Two spray nozzles hang below each motor of our crop drone, and one part has to hold both: 4000 a year.

Datum: the top of your part, on the axis of an upright 18 mm tube that comes from above and reaches down to z -31. The tube has a 3.1 mm cross hole at z -10, along x. A hose fitting 14 mm thick shares the bolt in that hole, on the -x side.

The nozzles stand upright at y ±97. Each has an M12 x 1 male thread 25 mm long, which enters from below, and a shoulder that seats at z -83. A 6 mm hose plugs into its top, so keep that open.

Nozzles weigh about 25 g each. The real load is a knock: allow 50 N upward on one nozzle. Spray chemicals wet everything, and the propeller's wash blows down over it.

The part is small, branched and made by the thousand, so it is moulded in PA6-GF30. The mould parts in the plane of the arms, with slides for the tube's socket and the two nozzle eyes.

Two arms slope down from the hub to the eyes. Each is an I-section, 17 mm deep and 16 mm wide, with web and flanges 2.4 mm thick. A 50 N knock, 85 mm from the socket's wall, gives 4.3 N m on about 500 mm³, or 9 MPa. A solid arm would be stronger than it needs to be, slow to cool and likely to sink. The web's corners have a 1.2 mm radius.

The socket is 24 mm outside and bored to 18.1 mm, 31 mm deep. Small flats on both sides give the cross bolt and the hose fitting a square seat. The eyes are 19 mm across and 25 mm long, tapped right through, so the nozzle gets its whole thread and its hose comes out on top.

The model, in CadQuery:

```python
"""Fork."""

import math
import cadquery as cq

SIDES = (1, -1)
DRAFT = 1
SLIP = 0.1  # play of a tube in its reamed socket
LEAD_IN = 0.5
DRILL_POINT = 118
BOSS_D = 8
ROD_D = 18
ROD_SOCKET_D = 24
FORK_HUB = 40
FORK_SOCKET = 31
FORK_BOLT = 10
FORK_SPAN, FORK_ROOT, FORK_END, FORK_ARM, FORK_WEB = 97, -19, -72, 17, 2.4
FORK_COVE = 1.2
EYE_D, EYE_Z, EYE_L = 19, -83, 25
NOZZLE_THREAD = 12


def tan(angle):
    return math.tan(math.radians(angle))


def turned(profile, at=(0, 0, 0)):
    """Revolves (diameter, z) points about the z axis through at."""
    points = [(d / 2, z) for d, z in profile]
    return cq.Workplane("XZ", origin=at).polyline(points).close().revolve(360, (0, 0, 0), (0, 1, 0))


CROSS_HOLE = 3.1  # close on an M3 cross bolt


def chevron(depth, span):
    """Both arms of the fork, seen along x."""
    slope = (FORK_END - FORK_ROOT) / FORK_SPAN
    half, end = depth / 2 * math.hypot(1, slope), FORK_ROOT + slope * span
    return [
        (0, FORK_ROOT - half),
        (span, end - half),
        (span, end + half),
        (0, FORK_ROOT + half),
        (-span, end + half),
        (-span, end - half),
    ]


def drafted(x, depth, span, length, draft):
    """A chevron that starts at x and narrows by the draft on every side."""
    inset = length * tan(draft)
    return (
        cq.Workplane("YZ", origin=(x, 0, 0))
        .polyline(chevron(depth, span)).close()
        .workplane(offset=length)
        .polyline(chevron(depth - 2 * inset, span - inset)).close()
        .loft()
    )


# Arms: one half with its pocket and coves, then the other
half = (
    drafted(0, FORK_ARM, FORK_SPAN - 2, FORK_ARM / 2 - 0.5, DRAFT)
    .cut(drafted(FORK_WEB / 2, FORK_ARM - 2 * FORK_WEB, FORK_SPAN, FORK_ARM / 2, -2 * DRAFT))
    .edges(cq.selectors.BoxSelector(
        (FORK_WEB / 2 - 0.1, 10 - FORK_SPAN, -100),
        (FORK_WEB / 2 + 0.1, FORK_SPAN - 10, 0),
    ))
    .fillet(FORK_COVE)
)
fork = half.union(half.mirror("YZ"))

# Eyes
for side in SIDES:
    fork = fork.union(turned(
        [(0, 0), (EYE_D - 3, 0), (EYE_D, 1), (EYE_D, EYE_L - 1), (EYE_D - 3, EYE_L), (0, EYE_L)],
        (0, side * FORK_SPAN, EYE_Z),
    ))

# Hub
fork = fork.union(turned([
    (0, 0), (ROD_SOCKET_D - 3, 0), (ROD_SOCKET_D, -LEAD_IN),
    (ROD_SOCKET_D, -FORK_SOCKET - 2), (4, -FORK_HUB), (0, -FORK_HUB),
]))

# Bosses of the cross bolt
for side in SIDES:
    boss = cq.Solid.makeCone(
        BOSS_D / 2, BOSS_D / 2 + 3 * tan(10), 3,
        cq.Vector(side * (ROD_SOCKET_D + 1) / 2, 0, -FORK_BOLT), cq.Vector(-side, 0, 0),
    )
    fork = fork.union(cq.Workplane(obj=boss))

# The seat of the rod, with a lead-in; the rod stops on the cone at its end
bore = ROD_D + SLIP
fork = fork.cut(turned([
    (0, 1), (bore + 2 * LEAD_IN + 2, 1), (bore, -LEAD_IN),
    (bore, -FORK_SOCKET), (0, -FORK_SOCKET - bore / 2 / tan(DRILL_POINT / 2)),
]))

# Cross bolt
fork = fork.cut(
    cq.Workplane("YZ", origin=(0, 0, -FORK_BOLT)).circle(CROSS_HOLE / 2).extrude(ROD_SOCKET_D, both=True)
)

# Nozzle threads
fork = fork.cut(
    cq.Workplane("XY", origin=(0, 0, EYE_Z - 1))
    .pushPoints([(0, side * FORK_SPAN) for side in SIDES])
    .circle(NOZZLE_THREAD / 2)
    .extrude(EYE_L + 3)
)

result = fork
```
